Design the side of the column that carries the boom of a glass-lifting vehicle. Two stand 84 mm apart; 300 are needed a year. Coordinates are x rearward from the front axle and z up from the ground, in mm.

- Boom pivot: a 60 mm tube across both sides at (880, 1190).
- Lift cylinder's foot: a 30 mm pin at (570, 380).
- It stands on a floor at z 198, ahead of a bulkhead whose front face is at x 698. Behind that it stands on a tray at z 440, back to a cross wall at x 1115. A deck's underside lies at z 760.
- At relief pressure the cylinder pushes its pin down with 45 kN and the boom pulls the pivot up with 40 kN, shared by the pair.
- Above the deck the column leans back 16° and must stay slim, for hoses and boom.
- Cables cross at (755, 718) and (915, 718) in 50 mm grommets. A lifting eye, M12, sits at (830, 1050).
- M6 screws hold a hose guard at (767, 950) and (726, 806), the pendant's holder at (799, 875) and (784, 901), electrical gear at x 800, 880, 950 and 1020 on z 718, and an earth wire at (1045, 738). Both sides get all these holes.

The cylinder and the pivot pull against each other, so one uncut plate from foot pin to pivot is the shortest load path. I cut it from 10 mm S355, with the lower box side and the column in one outline, so no butt weld has to carry the pull at the deck.

The column is 110 mm deep. At the deck the pivot's pull acts about 122 mm behind the column's axis: 20 kN × 122 mm is 2.4 kN m a side. On 20.2 cm³ that is 121 MPa, plus 18 MPa of direct pull: about 140 MPa. The foot pin bears on its hole with 22.5 kN over 30 × 10 mm, 75 MPa.

The head is rounded at 44 mm about the pivot. Its hole is 60.4 mm, which lets the tube slide in for welding. Below, the plate ends on the floor, bulkhead, tray, deck and cross wall, so each of these edges is a weld seat. It also has the two 50 mm cable ways, a 220 × 150 mm window with rounded corners, a forward ear with two holes and small screw holes.

The part in build123d (millimetres):

```python
"""Spine. Side of the column; below the deck it carries the lift cylinder.
Drawn flat: x is the brief's x, y is the brief's z, and the thickness rises along z."""

import math
from build123d import *

FLOOR_Z = 190
FLOOR_T = 8
FLOOR_TOP = FLOOR_Z + FLOOR_T
BULKHEAD_X = 698
SPINE_T = 10
SPINE_END = 1115
TRAY_Z = 430
TRAY_T = 10
TRAY_TOP = TRAY_Z + TRAY_T
DECK_Z = 765
DECK_T = 5
COLUMN_LEAN = 16
COLUMN_DEPTH = 110
EAR_AHEAD, EAR_DOWN, EAR_HOLES = 85, (128, 246), [(68, 145), (68, 230)]  # ahead of the column's axis, down from the pivot
GUARD_SCREWS = [(42, 262), (42, 412)]
RING_AT = (830, 1050)
GEAR_Z, CONTACTOR_X, FUSE_X, SPINE_WAYS_X = 718, (800, 880), (950, 1020), (755, 915)
WAY_D = 50
EARTH_AT = (1045, 738)
PIVOT = (880, 1190)
BOSS_D = 60
LIFT_FOOT = (570, 380)
WELD_PLAY = 0.4
PENDANT_AT, PENDANT_LEAN = (785, 850), 30
PENDANT_Y = 265
HOLDER_SCREWS = [(25, 15), (25, 45)]  # on the column, along the pendant


def cos(degrees):
    return math.cos(math.radians(degrees))


def tan(degrees):
    return math.tan(math.radians(degrees))


def point(frame, x, y, z):
    """A point of a frame, in the product's coordinates."""
    return (frame * Pos(x, y, z)).position


COLUMN = Pos(PIVOT[0], 0, PIVOT[1]) * Rot(0, COLUMN_LEAN, 0)
HANDSET = Pos(PENDANT_AT[0], PENDANT_Y, PENDANT_AT[1]) * Rot(0, -PENDANT_LEAN, 0)
CLEAR = {3: 3.4, 4: 4.5, 5: 5.5, 6: 6.6, 8: 9, 10: 11, 12: 13.5, 16: 17.5, 20: 22}  # ISO 273


def outline(*corners):
    """A sketch through corners (x, y), or (x, y, radius) where they are rounded."""
    with BuildSketch(mode=Mode.PRIVATE) as sketch:
        points = [c[:2] for c in corners]
        turning = sum(a[0] * b[1] - a[1] * b[0] for a, b in zip(points, points[1:] + points[:1]))
        Polygon(*(points if turning > 0 else points[::-1]), align=None)
        for x, y, radius in (c for c in corners if len(c) == 3):
            fillet(sketch.vertices().sort_by_distance((x, y, 0))[0], radius)
    return sketch.sketch


def wrapped(*circles):
    """A sketch drawn tight round circles (x, y, radius), anticlockwise; 0 is a corner, a negative radius a hollow."""
    runs = []
    for (x0, y0, r0), (x1, y1, r1) in zip(circles, circles[1:] + circles[:1]):
        angle = math.atan2(y1 - y0, x1 - x0) - math.acos((r0 - r1) / math.hypot(x1 - x0, y1 - y0))
        normal = Vector(math.cos(angle), math.sin(angle))
        runs.append((Vector(x0, y0) + normal * r0, Vector(x1, y1) + normal * r1))
    with BuildSketch(mode=Mode.PRIVATE) as sketch:
        with BuildLine():
            for (a, b), (c, _) in zip(runs, runs[1:] + runs[:1]):
                Line(a, b)
                if (c - b).length > 1e-6:
                    TangentArc(b, c, tangent=b - a)
        make_face()
    return sketch.sketch


def holes(d, *places):
    """Round holes in the sketch that is being drawn."""
    with Locations(*places):
        Circle(d / 2, mode=Mode.SUBTRACT)


def column(ahead, down):
    """A point of the column's side: so far ahead of its axis, so far down from the pivot."""
    p = point(COLUMN, -ahead, 0, -down)
    return p.X, p.Z


def column_edge(ahead, z):
    """Where an edge of the column passes that height."""
    return PIVOT[0] - (PIVOT[1] - z) * tan(COLUMN_LEAN) - ahead / cos(COLUMN_LEAN), z


HOLDER_HOLES = [(p.X, p.Z) for p in (point(HANDSET, x, 0, z) for x, z in HOLDER_SCREWS)]

half, top = COLUMN_DEPTH / 2, DECK_Z - DECK_T
with BuildPart() as spine:
    with BuildSketch():
        add(outline((500, FLOOR_TOP), (BULKHEAD_X, FLOOR_TOP), (BULKHEAD_X, TRAY_TOP), (SPINE_END, TRAY_TOP), (SPINE_END, top), column_edge(-half, top),
                    column(-half, 80), column(half, 80), (*column(half, EAR_DOWN[0] - 8), 8), *[(*column(EAR_AHEAD, down), 10) for down in EAR_DOWN],
                    (*column(half, EAR_DOWN[1] + 8), 8), (*column_edge(half, 520), 60), (500, 420, 40)))
        add(wrapped((*PIVOT, 44), (*column(half, 80), 0), (*column(-half, 80), 0)))
        add(outline((770, 500, 30), (990, 500, 30), (990, 650, 30), (770, 650, 30)), mode=Mode.SUBTRACT)
        holes(BOSS_D + WELD_PLAY, PIVOT)
        holes(30, LIFT_FOOT)
        holes(WAY_D, *[(x, GEAR_Z) for x in SPINE_WAYS_X])
        holes(CLEAR[12], RING_AT, *[column(*p) for p in EAR_HOLES])
        holes(CLEAR[6], *[column(*p) for p in GUARD_SCREWS])
        holes(6, EARTH_AT, *HOLDER_HOLES, *[(x, GEAR_Z) for x in CONTACTOR_X + FUSE_X])
    extrude(amount=SPINE_T)

result = spine.part
```
